- Front of a 400 V, 32 A car-charging connector: enters the car's inlet and keeps seven contacts apart.
- Datum: centre of its face, flat side up; depths run back.
- Inlet, IEC 62196-2 Type 2: outside 63 × 56 mm, 34.5 mm long; well 51.8 mm, 35.5 mm deep; tubes 13.8 and 9.3 mm, ending at depth 8 mm. The car's locking pin enters from the side at depth 12 mm.
- Contacts, loaded from behind: 9 mm thick at (0, 0), front at depth 10.5 mm; at (±16, 0), (±8, -13.9), depth 13 mm; 5 mm thick at (±8, 11.2), depth 19.5 mm.
- Handle: recess from depth 34.5 mm, rounded below to 32.8 mm radius, flat on top 26.3 mm above the centre; screw bosses at depth 46.5 mm, (±17, 13.5), (±19.7, -11.4), for 2.9 mm tapping screws with 5.5 mm heads.
- Sponge seal at depth 38.5 mm.
- 130 N pull on the locking pin; drops, rain, -20 to +45 °C.
- 20,000 a year.

Seven tubes in a well, with bores from both ends, are a moulder's shape. Glass-filled, flame-retardant PA6 insulates the contacts and is stiff enough for the lock and for drops.

Draft narrows the outside from 63 × 56 mm at the base to 61.8 × 54.8 mm at the face; the fit in an inlet is to be tested. The wall is 4.6 mm thick at the face and 5.6 mm at the base.

Side pins in the mould form a lock window, 8 × 9.5 mm, on each side. If the car's pin bears on its full width, 130 N / (8 × 4.8 mm²) = 3.4 MPa.

Each large contact slides into a 9.2 mm bore from behind and stops at a shoulder with a 7 mm opening, so it can't be pulled out through the front. The live contacts begin 5 mm inside their tubes, away from fingers.

Each tube has a drain notch in its rim, 1.4 mm wide and deep. It is on the lower side, as a notch on the upper side can't let rain out with the flat side up.

Four screws sit in towers behind the well, their heads seated 8.5 mm below its floor. That lengthens the surface path to the live contacts.

The model, in build123d:

```python
"""Nose."""

from math import radians, tan
from build123d import *

WALL = 3
COVE = WALL / 2  # radius of the upper corners that fit the handle's recess
CLEAR = 3.2
NOSE_R, NOSE_FLAT, NOSE_L = 31.5, 24.5, 34.5
WELL_R, WELL_FLAT, WELL_D, TUBE_TOP = 25.9, 18.9, 35.5, 8
LIVE_WAYS = {"N": (-16, 0), "L1": (16, 0), "L2": (8, -13.9), "L3": (-8, -13.9)}
SIGNAL_WAYS = {"CP": (-8, 11.2), "PP": (8, 11.2)}
POWER_WAY, SIGNAL_WAY = (13.8, 7, 9, -13), (9.3, 3.6, 5, -19.5)  # diameters of tube, mouth and contact body, height of the contact's top
EARTH_WAY = (*POWER_WAY[:3], -10.5)  # earth makes first and breaks last; the pilots make last and break first
WAYS = [([(0, 0)], EARTH_WAY), (LIVE_WAYS.values(), POWER_WAY), (SIGNAL_WAYS.values(), SIGNAL_WAY)]
FLOAT = 0.3
LOCK_WINDOW, LOCK_AT = (8, 9.5), -12
NOSE_BACK = -38.5
NOSE_SCREWS = [(side * x, y) for side in (-1, 1) for x, y in ((17, 13.5), (19.7, -11.4))]
TOWER_D, TOWER_SEAT, TOWER_END = 8.4, -44, -46.5  # they lie sunk in towers of the nose, 12 mm of creepage from the contacts
HEAD_R = 35
HEAD_TOP = 28.5
HEAD_HALF = 23
REBATE = 2.2
GATE_SINK = 0.7  # a flat this deep keeps a gate's stub off the piece next to it
NOSE_GATE = REBATE + 0.25 + GATE_SINK - HEAD_R


def turned(*points, arc=360):
    """A profile of (r, z) points, revolved about z."""
    with BuildPart() as body:
        with BuildSketch(Plane.XZ):
            Polygon(*points, align=None)
        revolve(axis=Axis.Z, revolution_arc=arc)
    return body.part


def post(d, start, end, draft=0.6):
    """A round boss or core pin that is d across at its end and grows toward its start."""
    return turned((0, start), (d / 2 + abs(end - start) * tan(radians(draft)), start), (d / 2, end), (0, end))


def slab(face, start, end, draft=0):
    """A face extruded along z; it shrinks by the draft on its way."""
    with BuildPart() as body:
        with BuildSketch(Plane.XY.offset(start)):
            add(face)
        extrude(amount=end - start, taper=draft)
    return body.part


def block(width, y0, y1):
    with BuildSketch() as face, Locations((0, (y0 + y1) / 2)):
        Rectangle(width, abs(y1 - y0))
    return face.sketch


def flatted(r, flat):
    with BuildSketch() as face:
        Circle(r)
        with Locations((0, flat + r)):
            Rectangle(2 * r, 2 * r, mode=Mode.SUBTRACT)
        fillet(face.vertices().group_by(Axis.Y)[-1], r - 17)
    return face.sketch


def head_section(r, drop, half, top):
    """Round below, flat on top."""
    with BuildSketch() as face:
        with BuildLine():
            ThreePointArc((-r, -drop), (0, -r - drop), (r, -drop))
            for side in (-1, 1):
                TangentArc((side * r, -drop), (side * half, top), tangent=(0, 1))
            Line((-half, top), (half, top))
        make_face()
    return face.sketch


def head_face(inset):
    """The head's front, moved in by inset."""
    with BuildSketch() as face:
        add(head_section(HEAD_R - inset, 0, HEAD_HALF - 0.6 * inset, HEAD_TOP - inset))
        fillet(face.vertices().group_by(Axis.Y)[-1], COVE)
    return face.sketch


def lock_window(side):
    """For the car's locking pin."""
    with BuildPart() as pin:
        with BuildSketch(Plane.YZ.offset(side * (WELL_R - 1))), Locations((0, LOCK_AT)):
            Rectangle(*LOCK_WINDOW)
        extrude(amount=side * NOSE_R, taper=-1)
    return pin.part


with BuildPart() as nose:
    add(slab(flatted(NOSE_R, NOSE_FLAT), -NOSE_L, 0, 1))
    chamfer(nose.edges().group_by(Axis.Z)[-1], 1)
    add(slab(head_face(REBATE + 0.25) - block(HEAD_R, -HEAD_R, NOSE_GATE), -NOSE_L, NOSE_BACK, 1))
    add(slab(flatted(WELL_R + 0.4, WELL_FLAT + 0.4), 0, -WELL_D, 0.65), mode=Mode.SUBTRACT)
    for places, (tube, mouth, body, top) in WAYS:
        with Locations(*places):
            add(post(tube - 0.6, -WELL_D, -TUBE_TOP, 0.65))
            add([post(body + 0.2, NOSE_BACK, top + FLOAT), post(mouth, 0, top + FLOAT, 2)], mode=Mode.SUBTRACT)
            add(slab(block(1.4, 0, -tube / 2 - 0.3), -TUBE_TOP, -TUBE_TOP - 1.4, 2), mode=Mode.SUBTRACT)  # drain notch, on the lower side
    with Locations(*NOSE_SCREWS):
        add(post(TOWER_D, NOSE_BACK, TOWER_END))
        add([post(CLEAR, TOWER_END, TOWER_SEAT, 0), post(5.7, -WELL_D, TOWER_SEAT)], mode=Mode.SUBTRACT)
    add([lock_window(side) for side in (-1, 1)], mode=Mode.SUBTRACT)

result = nose.part
```
